All 96 pistons of a pipetting head must move as one, with no lost motion on reversal. Your part carries them.

The pistons are 4 mm in diameter with heads 6 mm across and 2 mm high, on an 8 x 12 grid at 9 mm pitch about the centre. Each has to find its own seal sideways. A thrust plate, 108 x 74 mm, lies on top and drives the set. A foam pad, level with its underside, should be pressed in 0.5 mm by the heads, and then pushes each down with 7 N. Seal drag is 2 N per piston.

Two 6 mm rods at (±60, 0) guide the part, and their 10 mm heads stop it at the top. At the bottom of the stroke it pushes four 10 mm rod heads at (±59, ±26) with 250 N in all.

A rail stands 38 mm behind the centre. Four hundred are needed each year.

Loads are modest and the part moves, so I mill it from 6061-T6 and anodise it: 130 x 74 x 6 mm. That outline covers the four rod heads, which reach x = 64, and stays 1 mm clear of the rail.

Each piston hangs by its head in a seat 6.5 mm wide and 1.5 mm deep. The 2 mm head therefore stands 0.5 mm proud and presses into the pad. With 7 N from the pad against 2 N of drag, it stays seated in both directions. The 4.3 mm hole lets each piston shift 0.15 mm to its seal.

Six M3 threads join the thrust plate, each midway between four pistons, at x = ±45 and y = 0 and ±27. They hold the pad's 672 N, 112 N each.

The guide holes are 6.3 mm, because the seals align the pistons. Outline and seats are cut from above in one set-up.

CAD program (CadQuery, mm):

```python
"""Piston plate."""

import cadquery as cq

SIDES = (-1, 1)
PITCH = 9
COLUMNS = 12
ROWS = 8
PISTON_Z = 394.5
PISTON_T = 6
BLOCK_W = 130
PISTON_D = 4
HEAD_SEAT = 1.5
ROD_D = 6

GUIDE_RODS = [(s * 60, 0) for s in SIDES]
PISTON_SCREWS = [(s * 5 * PITCH, y * PITCH) for s in SIDES for y in (-3, 0, 3)]

plate = (
    cq.Workplane("XY", origin=(0, 0, PISTON_Z))
    .rect(BLOCK_W, 2 * 37)
    .extrude(PISTON_T)
    .edges("|Z")
    .fillet(3)
    .faces(">Z")
    .workplane()
    .rarray(PITCH, PITCH, COLUMNS, ROWS)
    .cboreHole(PISTON_D + 0.3, 6.5, HEAD_SEAT)  # each piston floats to its seal
    .pushPoints(PISTON_SCREWS)
    .hole(3)
    .pushPoints(GUIDE_RODS)
    .hole(ROD_D + 0.3)  # it parks under their heads
)

result = plate
```
